Users lift a hot 30 ml syringe out of its heater by the air cap. The collar ties the syringe to that cap, and must let go by hand with a part turn.

Heights count from the heater's flat top, a laminate ring 32 to 58 mm across.

- Syringe: barrel 25 mm, with ears 45 × 29 mm and 2 mm thick, lying from 4 to 6 mm.
- Cap: rests on the syringe's rim at 6 mm. M28 × 1 male thread from there to 11 mm, then a 32 mm shoulder at 13 mm.
- A clamp yoke leaves 66 mm of width.

A hand screw presses the cap down with up to 1,000 N. The plastic barrel is soft at 120 °C and must not take all of that. If air is left on with the clamp open, the cap pushes up with 241 N against the ears. 300 a year.

The ears are longer than they are wide, which suits a bayonet. A notch 30 mm wide runs right across the underside and lets the 29 mm ears in. After a quarter turn they lie over two lips, each holding about 7.5 mm of ear. The recess above the lips is 46.5 mm across and 4 mm high.

The lips are 3 mm thick. Even with 120 N at the inner edge of each, 8.25 mm from the ring, they bend with less than 20 MPa. Above the notch, 5.5 mm of unbroken ring carries the M28 × 1 thread and stops against the cap's shoulder.

The collar also guards the barrel. It is 12.5 mm high and hangs 0.5 mm above the laminate. If the screw squeezes the barrel that far, the collar lands and takes the rest: 1,000 N on about 920 mm², or 1.1 MPa.

Apart from the notch everything is round, so it is turned from 60 mm 6061-T6 bar in one chucking, with the notch milled. It is anodised gold.

The part in CadQuery (millimetres):

```python
"""Collar."""

import cadquery as cq

COLLAR_D = 57
COLLAR_H = 12.5
COLLAR_NOTCH = (30, 7)
COLLAR_LIP, EAR_ROOM, CAP_THREAD = 3, 46.5, 28


def make_collar():
    """The cap's bayonet: the syringe's ears enter by the notch and turn over the lips, so the cap lifts the syringe out.
    It hangs clear of the heater, and lands on the laminate ring before the hand screw can crush the barrel.
    Here z counts from the collar's underside, 0.5 mm above the laminate."""
    width, height = COLLAR_NOTCH
    ear_room = cq.Workplane("XY", origin=(0, 0, COLLAR_LIP)).circle(EAR_ROOM / 2).extrude(height - COLLAR_LIP)
    notch = cq.Workplane("XY").rect(width, 2 * COLLAR_D).extrude(height)
    return (
        cq.Workplane("XY")
        .circle(COLLAR_D / 2)
        .extrude(COLLAR_H)
        .faces(">Z")
        .edges()
        .chamfer(0.5)
        .faces(">Z")
        .workplane(origin=(0, 0, COLLAR_H))
        .hole(CAP_THREAD)
        .cut(ear_room)
        .cut(notch)
    )


result = make_collar()
```
